A square hatch sits in the window of a 5 mm plastic screen, flush with it and with a 3 mm gap all round. Along one upright edge nothing stands behind it. This piece bridges the gap from the inside, at two heights.

- One M4 screw comes through the hatch, 12 mm from its edge. Another comes through the screen, 12 mm from the window's edge, level with the first.
- Both are 12 mm long, with a 1 mm washer under the head, and are driven from outside. Nobody can hold a nut inside.
- A lean near the hatch's corner presses up to 160 N on one bridge.
- It must be hard to notice behind a dark pane, and stand coolant mist.
- 200 a year.

Two screws 12 + 3 + 12 = 27 mm apart, and a push between hatch and screen: a flat plate does it. It is laser cut from 3 mm DC01 and powder coated black.

The plate is 48 x 30 mm with 3 mm corners, which leaves 10.5 mm from each hole's centre to the end. The holes are 5.4 mm, for M4 clinch nuts pressed in from the back, so both screws can be driven from outside. Of a 12 mm screw, 6 mm is left behind pane and washer, enough to pass plate and nut.

The push bends the plate over the 27 mm between its screws. Across a hole 24.6 mm of width is left: 160 x 27 / (24.6 x 3² / 6) = 117 MPa, below the 140 MPa at which the softest DC01 yields. The plate is symmetrical, so it fits either way round.

The model, in CadQuery:

```python
"""Hatch tab."""

import cadquery as cq

CLINCH_HOLE = {4: 5.4, 5: 6.4}

HATCH_GAP = 3
HATCH_EDGE = 12
HATCH_TAB = (48, 30)
HATCH_TAB_T = 3
TAB_HOLES = [(0, 0), (-2 * HATCH_EDGE - HATCH_GAP, 0)]  # behind the hatch and behind the pane


result = (
    cq.Workplane("XY")
    .moveTo(TAB_HOLES[1][0] / 2, 0)
    .rect(*HATCH_TAB)
    .extrude(HATCH_TAB_T)
    .edges("|Z")
    .fillet(3)
    .faces(">Z")
    .workplane(origin=(0, 0, 0))
    .pushPoints(TAB_HOLES)
    .hole(CLINCH_HOLE[4])
)
```
